The moving blade of a pair of kitchen scissors needs a bearing. Heights run from the blade's inner face, which slides on the other blade and must stay clear.

The blade is 2.3 mm thick, with a ground hole of 9.00 mm. The bearing turns on a fixed stainless barrel of 6.90 mm, which is cylindrical up to 3.0 and then tapers to a 6.0 mm spigot. A disc spring (12.5 mm outside, 6.2 mm bore, 0.35 mm thick, 0.8 mm high when free) rests on the bearing at height 4.1. It has to lie centred on the spigot before the screw comes down on it.

A snap cap grips a lip 13.6 mm across, with its underside at 3.3. The cap's barbs reach in to 12.8 mm diameter, and its bore above them is 13.7 mm.

A hard cut loads the bearing with 856 N, at slow oscillation, oiled at assembly and later wet. Food contact rules out lead. Quantity: 300,000 a year.

Pressure decides the material. The barrel bears over 2.8 mm, so the mean is 856/(6.9 × 2.8) = 44 MPa, and more at the loaded end. Lead-free phosphor bronze takes that, and runs well on stainless steel.

It is turned from bar and reamed in one chucking, so that neck, bore and spring seat share one axis.

The neck is 9.04 mm, a 0.04 mm press fit, with a chamfer to enter. It is 2.1 mm long and so ends 0.2 mm short of the sliding face. The wall there is 1 mm. The bore is 7 mm, for 0.1 mm of play before pressing.

An 11.8 mm collar seats on the blade and clears the barbs. Above it the 13.6 mm lip takes the cap, with a chamfered top edge to lead it on. A recess in the lip, 12.6 mm wide and 0.4 mm deep, centres the spring by its rim, and leaves 0.5 mm of wall round it.

CAD program (CadQuery, mm):

```python
"""Bush."""

import cadquery as cq

BLADE_T = 2.3
PIVOT_D = 9
SPRING_D = 12.5
NECK_H, LEAD_IN = 2.1, 0.3  # the neck sits in the blade, and is chamfered to enter
BUSH_TIGHT = 0.04
COLLAR_D, COLLAR_H = 11.8, 1  # a collar on its outer face
LIP_D = 13.6
LIP_T = 0.8
RECESS_D, RECESS_DEPTH = SPRING_D + 0.1, 0.4  # in the bush: it centres the spring by its rim, free or fitted
BUSH_BORE = 7
CHAMFER = 0.2  # leads the cap over the lip

bush = (
    cq.Workplane("XY", origin=(0, 0, BLADE_T - NECK_H))
    .circle((PIVOT_D + BUSH_TIGHT) / 2)  # pressed into the moving blade
    .extrude(NECK_H)
    .faces("<Z").edges().chamfer(LEAD_IN)
    .faces(">Z").workplane()
    .circle(COLLAR_D / 2)
    .extrude(COLLAR_H)
    .faces(">Z").workplane()
    .circle(LIP_D / 2)
    .extrude(LIP_T + RECESS_DEPTH)
    .faces(">Z").edges().chamfer(CHAMFER)
    .faces(">Z").workplane()
    .cboreHole(BUSH_BORE, RECESS_D, RECESS_DEPTH)  # the spring's rim lies in the recess
)

result = bush
```
